A turbopump alternates spinning blade rows with fixed ones. The fixed rows are split aluminium rings, stacked in the casing with a spacer on each. Design the spacer for the six fine-pitched rows at the outlet. With 200 pumps a year that makes 1,200.

- **Casing:** bore 140 mm.
- **Fixed rows:** 2.5 mm thick, one every 6.5 mm. Their outer rims run from 133.6 to 139.8 mm in diameter.
- **Spinning row:** it turns inside the spacer at 48,000 rpm. It is 131.6 mm across its tips and 2.5 mm high, midway between two fixed rows.

Sixteen rings, eight rows and eight spacers, make up the stack. The casing closes on it with 0.3 mm left before it would meet the pump's base, so that it clamps the rings. Allow 30 kN for its screws. Gas at this end is etch exhaust at low pressure, and the pump runs warm.

Height is what this ring is for: 6.5 - 2.5 = 4.0 mm. The spinning row inside it then has (4.0 - 2.5) / 2 = 0.75 mm to the fixed blades on either side.

Errors add up over the stack. The casing has 0.3 mm to spare for sixteen rings, so on average each may be at most 0.3 / 16 = 0.01875 mm low, or the clamping is lost. Turning reaches that, with both faces parallel. The metal is 6061-T6, so the spacers grow with the aluminium rows between them.

The outside is 139.8 mm, which drops into the casing with 0.1 mm of play on the radius. The inside is 133.6 mm, 1 mm clear of the blade tips. Both match the rims of the fixed rows, so the clamping force passes straight down through full faces. Their area is π × (69.9² - 66.8²) = 1,330 mm², and 30 kN on it gives 23 MPa.

The part in FreeCAD (millimetres):

```python
"""Outlet stator spacer."""

import FreeCAD as App
import Part
from FreeCAD import Vector

TURBO_BASE_R = 70
TIP_R = 65.8
OUTLET_ROW = {"height": 2.5, "pitch": 6.5}


def ring(rs, zs):
    base = Vector(0, 0, zs[0])
    height = zs[1] - zs[0]
    outer = Part.makeCylinder(rs[1], height, base)
    inner = Part.makeCylinder(rs[0], height, base)
    return outer.cut(inner)


def make_stator_spacer(row):
    return ring((TIP_R + 1, TURBO_BASE_R - 0.1), (0, row["pitch"] - row["height"]))


result = make_stator_spacer(OUTLET_ROW)
Part.show(result)
```
